At the end of each drone arm, one housing carries the motor and shelters its speed controller. Sizes in mm from the crossing of arm and motor axes; x outward, z up.
- Arm tube: 40 outside, end at x = −62, cross-drilled 4.1 along y at x = −72. These holes set the motor upright. A 12 mm cable comes through the tube.
- Motor: seat at z = 18, base 57 across, spigot 34 × 2, four M4 from below on a 48 circle at 45°. Its can, 102 across, turns from z = 19.5 up. The shaft's cap, 16 across, turns below the spigot, with its screw's head down to z = 10.25.
- Motor leads: grommet for a 12 hole in 2 mm sheet, at x = −37.
- Controller: 72 × 50 × 14 with an 8 high plug on top. It stands on a lid that meets the housing at z = −16, with M3 screws at (±22.5, ±39). Its lamp, 28 wide and 16 high from the lid, stands out on a stalk to x = 57.5.
- Lamp window: 37.7 × 15.7 × 2, at x = 64, z = −6.
- Loads: 170 N up, 7.6 N·m about z.
- Showers and dust. 1,200 a year.

The housing must hold the motor square to the arm, so bore and seat belong in one stiff piece. I mill it from 6061 and black anodise it.

The body is 100 across with 2.5 walls. That leaves 95 inside, and the controller's diagonal is 88. The roof under the motor is 4 thick, thinned to 2 at the grommet.

The tube enters a 40.1 bore 65 deep, up to its stop. Thrust bends the joint with 170 N × 127 mm = 22 N·m at the collar's mouth. Two side slits of 1.5 and four M3 screws pinch the collar. An M4 screw from each side enters the tube's cross hole and fixes the angle. A 25 mm port leads the cable on.

A nose at the outer end holds the window on a 1.5 ledge, under a sloping brow. The neck has cross cuts, and two fine grooves run along each side of the body.

The model, in CadQuery:

```python
"""Motor pod."""

import math
import cadquery as cq

PITCH = {3: 0.5, 4: 0.7, 5: 0.8, 6: 1.0}  # ISO coarse threads
CLEAR = {3: 3.4, 4: 4.5, 5: 5.5}  # clearance holes
LEAD_IN = 0.5
WALL_T = 2
GROMMET_D = 12
FLANGE_END = 18
SLIT = 1.5
SAW_D = 50
TUBE_D = 40
TUBE_L = 520
CLAMP_PLAY = 0.1
BLEND_R = 8.5
ARM_L = 600
POD_D, POD_WALL, POD_TOP, POD_LOW, POD_ROOF = 100, 2.5, 18, -16, 4
COLLAR_X, COLLAR_D, NECK_X, NECK_END, NECK_W, NECK_LOW, NECK_R = -127, 45, -92, -53, 54, -24, 14.5
SEAT_X, PORT_D = FLANGE_END + TUBE_L - ARM_L, 25  # the tube's stop and the cable port
PINCH_XS, PINCH_Y, PINCH_SEAT, PINCH_EAR, PINCH_NOTCH = (-117, -103), 24, 6, 7.5, 6.5
POD_SAW = (-106, 41)
RIB_GAP, RIB_PITCH = 3, 6
NECK_RIBS = [NECK_X + 4.5 + RIB_PITCH * k for k in range(6)]
RIB_Y, RIB_FLOOR = 23.5, 9
NOSE_X, NOSE_W, NOSE_BROW, NOSE_ROOM, NOSE_WALL, NOSE_CORNER = 64, 54, 12, 4, 4, 6
LENS_W, LENS_H, LENS_T, LENS_Z, LENS_R, LENS_LEDGE = 38, 16, 2, -6, 4.5, 1.5
COVER_SCREW_R = 45
COVER_THREAD = (3, 7)
COVER_SCREWS = [(x * COVER_SCREW_R * math.cos(math.radians(60)), y * COVER_SCREW_R * math.sin(math.radians(60))) for x in (-1, 1) for y in (-1, 1)]
PHASE_X, PHASE_SEAT_D = -37, 17  # the phase leads' grommet
CLOCK_X = -72
SEAM_ZS, SEAM_W, SEAM_DEPTH, SEAM_ARC, SEAM_SAW_D = (7, -1), 1, 0.5, (46, 132), 40
BROW_X, BROW_W, BROW_FLOOR, BROW_R = 53, 44, 8, 4.5  # the recess between the nose's cheeks
EAR_GAP_X, EAR_GAP_Y = sum(PINCH_XS) / 2, 24.5  # parts the two pinch bosses
BASE_PCD = 48
SPIGOT_D = 34


def polar(radius, angle):
    return radius * math.cos(math.radians(angle)), radius * math.sin(math.radians(angle))


def level(z):
    return cq.Workplane("XY", origin=(0, 0, z))


def lead_in(diameter, point, way, size=LEAD_IN):
    """A cone that narrows from the point along the way."""
    return cq.Solid.makeCone(diameter / 2 + size, diameter / 2, size, cq.Vector(*point), cq.Vector(*way))


def tapped(places, size, depth):
    """A blind thread, drilled three pitches deeper."""
    thread = places.circle(size / 2).extrude(depth)
    drill = places.circle((size - PITCH[size]) / 2).extrude(depth + 3 * PITCH[size])
    return thread.union(drill)


def arc_slot(z, start, end):
    """A round-ended slot along the seam's path, centred on z."""
    r, middle = SEAM_SAW_D / 2, (start + end) / 2
    inner, outer = SEAM_PATH_R - r, SEAM_PATH_R + r
    (x0, y0), (x1, y1) = polar(SEAM_PATH_R, start), polar(SEAM_PATH_R, end)
    (u0, v0), (u1, v1) = polar(r, start - 90), polar(r, end + 90)
    return (
        level(z)
        .moveTo(*polar(inner, start))
        .threePointArc(polar(inner, middle), polar(inner, end))
        .threePointArc((x1 + u1, y1 + v1), polar(outer, end))
        .threePointArc(polar(outer, middle), polar(outer, start))
        .threePointArc((x0 + u0, y0 + v0), polar(inner, start))
        .close()
        .extrude(SEAM_W / 2, both=True)
    )


BASE_HOLES = [polar(BASE_PCD / 2, 45 + 90 * k) for k in range(4)]
PINCH_HOLES = [(x, side * PINCH_Y) for x in PINCH_XS for side in (-1, 1)]
SEAM_PATH_R, SEAM_RUNS = (POD_D + SEAM_SAW_D) / 2 - SEAM_DEPTH, [SEAM_ARC, (360 - SEAM_ARC[1], 360 - SEAM_ARC[0])]

crown = COLLAR_D / 2

pod = (
    level(POD_LOW)
    .circle(POD_D / 2)
    .extrude(POD_TOP - POD_LOW)
    .union(
        cq.Workplane("XY", origin=(NECK_END, 0, POD_LOW))
        .box(NOSE_X - NECK_END, NOSE_W, POD_TOP - POD_LOW, centered=(False, True, False))
    )
)
pod = pod.edges("|Z").filter(lambda e: -43 < e.Center().x < -41).fillet(20)
pod = pod.edges("|Z").filter(lambda e: 41 < e.Center().x < 43).fillet(BLEND_R)
pod = pod.edges("|Z").filter(lambda e: e.Center().x > NOSE_X - 0.1).fillet(NOSE_CORNER)

# the brow over the lamp
pod = pod.cut(
    cq.Workplane("XZ")
    .polyline([(NOSE_X - NOSE_BROW - 1, POD_TOP + 1), (NOSE_X + 1, POD_TOP - NOSE_BROW - 1), (NOSE_X + 1, POD_TOP + 1)])
    .close()
    .extrude(POD_D / 2, both=True)
)

neck = (
    cq.Workplane("XY", origin=(NECK_X, 0, NECK_LOW))
    .box(NECK_END - NECK_X, NECK_W, crown - NECK_LOW, centered=(False, True, False))
    .edges("|X")
    .fillet(NECK_R)
)
collar = (
    cq.Workplane("YZ", origin=(COLLAR_X, 0, 0))
    .circle(crown)
    .extrude(NECK_X - COLLAR_X)
    .union(
        cq.Workplane("XY", origin=(COLLAR_X, 0, 0))
        .box(NECK_X - COLLAR_X, NECK_W, 2 * PINCH_EAR, centered=(False, True, True))
    )
)
collar = collar.edges("|X").filter(lambda e: abs(e.Center().y) < crown).fillet(BLEND_R)
pod = pod.union(neck).union(collar)

# room for the speed controller
room = (
    cq.Sketch()
    .circle(POD_D / 2 - POD_WALL)
    .push(COVER_SCREWS)
    .circle(5, mode="s")
    .reset()
    .vertices("not >X")
    .fillet(6.5)
)
pod = pod.cut(level(POD_LOW).placeSketch(room).extrude(POD_TOP - POD_ROOF - POD_LOW))
pod = pod.cut(
    cq.Workplane("XY", origin=(NOSE_X - NOSE_WALL - 40, 0, POD_LOW))
    .box(40, NOSE_W - 2 * NOSE_WALL, NOSE_ROOM - POD_LOW, centered=(False, True, False))
    .edges("|Z")
    .fillet(6.5)
)
for ledge, depth in ((0, LENS_T), (LENS_LEDGE, 3 * LENS_T)):
    pod = pod.cut(
        cq.Workplane("XY", origin=(NOSE_X - depth, 0, LENS_Z))
        .box(depth, LENS_W - 2 * ledge, LENS_H - 2 * ledge, centered=(False, True, True))
        .edges("|X")
        .fillet(LENS_R)
    )

mouth = (COLLAR_X, 0, 0)
pod = (
    pod.cut(cq.Workplane("YZ", origin=mouth).circle((TUBE_D + CLAMP_PLAY) / 2).extrude(SEAT_X - COLLAR_X))
    .cut(cq.Workplane("YZ", origin=mouth).circle(PORT_D / 2).extrude(-COLLAR_X - POD_D / 4))
    .cut(lead_in(TUBE_D + CLAMP_PLAY, mouth, (1, 0, 0)))
)

pod = pod.cut(
    cq.Workplane("XY")
    .pushPoints([(POD_SAW[0] - SAW_D / 2, side * POD_SAW[1]) for side in (-1, 1)])
    .slot2D(2 * SAW_D, SAW_D)
    .extrude(SLIT / 2, both=True)
)
pod = pod.cut(
    level(PINCH_SEAT)
    .pushPoints([(x, y + math.copysign(5, y)) for x, y in PINCH_HOLES])
    .slot2D(10 + PINCH_NOTCH, PINCH_NOTCH, 90)
    .extrude(crown)
)
pod = pod.cut(level(PINCH_SEAT).pushPoints(PINCH_HOLES).circle(CLEAR[3] / 2).extrude(-PINCH_SEAT))
pod = pod.cut(level(PINCH_SEAT).pushPoints(PINCH_HOLES).circle(3 / 2).extrude(-crown))

pod = pod.cut(
    level(RIB_FLOOR)
    .pushPoints([(x, side * (RIB_Y + 5)) for x in NECK_RIBS for side in (-1, 1)])
    .slot2D(10 + RIB_GAP, RIB_GAP, 90)
    .extrude(crown)
)
pod = pod.cut(level(-crown).pushPoints([(x, 0) for x in NECK_RIBS]).rect(RIB_GAP, NECK_W).extrude(-5))
pod = pod.cut(
    level(-crown)
    .pushPoints([(EAR_GAP_X, side * (EAR_GAP_Y + 5)) for side in (-1, 1)])
    .slot2D(10 + RIB_GAP, RIB_GAP, 90)
    .extrude(COLLAR_D)
)

for z in SEAM_ZS:
    for start, end in SEAM_RUNS:
        pod = pod.cut(arc_slot(z, start, end))

pod = pod.cut(
    cq.Workplane("XY", origin=(BROW_X, 0, BROW_FLOOR))
    .box(2 * NOSE_BROW, BROW_W, POD_TOP, centered=(False, True, False))
    .edges("|Z")
    .fillet(BROW_R)
)
pod = pod.cut(cq.Workplane("XZ", origin=(CLOCK_X, 0, 0)).circle(4 / 2).extrude(NECK_W / 2, both=True))

# the motor's seat
pod = (
    pod.cut(level(POD_TOP).circle(SPIGOT_D / 2).extrude(-POD_ROOF))
    .cut(level(POD_TOP).pushPoints(BASE_HOLES).circle(CLEAR[4] / 2).extrude(-POD_ROOF))
    .cut(level(POD_TOP).center(PHASE_X, 0).circle(GROMMET_D / 2).extrude(-POD_ROOF))
    .cut(lead_in(SPIGOT_D, (0, 0, POD_TOP), (0, 0, -1)))
    .cut(level(POD_TOP).center(PHASE_X, 0).circle(PHASE_SEAT_D / 2).extrude(WALL_T - POD_ROOF))
)
pod = pod.cut(tapped(level(POD_LOW).pushPoints(COVER_SCREWS), *COVER_THREAD))

result = pod
```
